A welded rack carries the tray of a small guided cart. This member joins the feet of two 20 mm square steel posts, 324 mm apart, and holds the rack down on a flat deck. The deck has M6 threads 100 mm to each side of the member's middle, on its centre line. The screws have 10 mm round heads, 6 mm high, with a 5 mm hexagon socket. The deck is closed below, so they are driven from above, and the rack must come off again. Hard braking pushes the loaded rack forward with 55 N, up to 450 mm above the deck. The rack is painted and used indoors; 600 of these are needed a year.

The member lies flat between the posts, so it is sawn from the posts' own size of tube, 20 x 20 mm in S235, here with a 1.5 mm wall. Cut 324 mm long with square ends, it welds flush on all sides.

A screw through the whole tube would squeeze it as it tightens. Instead the head sits inside, on the lower wall, and clamps only that 1.5 mm to the deck. The upper wall has a 12 mm hole, which lets the 10 mm head and its key through; the lower wall has a 6.6 mm hole for the M6 shank. The 6 mm head stands easily in the 17 mm of space.

The 12 mm holes are drilled before welding. The 6.6 mm holes follow after it, so weld shrinkage doesn't pull them off the deck's threads.

The model, in build123d:

```python
"""Lower cross rail."""

from build123d import *

CLEAR = {3: 3.4, 4: 4.5, 5: 5.5, 6: 6.6}  # clearance holes
RACK_W = 364
TUBE, TUBE_WALL, TUBE_R = 20, 1.5, 2
CROSS_RAIL = RACK_W - 2 * TUBE
CROSS_HOLES = 200
KEY_HOLE = 12
UP, DOWN = (Align.CENTER, Align.CENTER, Align.MIN), (Align.CENTER, Align.CENTER, Align.MAX)


def tube_section(plane):
    with BuildSketch(plane) as section:
        RectangleRounded(TUBE, TUBE, TUBE_R)
        RectangleRounded(TUBE - 2 * TUBE_WALL, TUBE - 2 * TUBE_WALL, TUBE_R - TUBE_WALL, mode=Mode.SUBTRACT)
    return section.sketch


length = CROSS_RAIL
holes = CROSS_HOLES
above = KEY_HOLE
below = CLEAR[6]

with BuildPart() as tube:
    extrude(tube_section(Plane.YZ), length / 2, both=True)
    with GridLocations(holes, 0, 2, 1):
        Cylinder(above / 2, TUBE, align=UP, mode=Mode.SUBTRACT)
        Cylinder(below / 2, TUBE, align=DOWN, mode=Mode.SUBTRACT)

result = tube.part
```
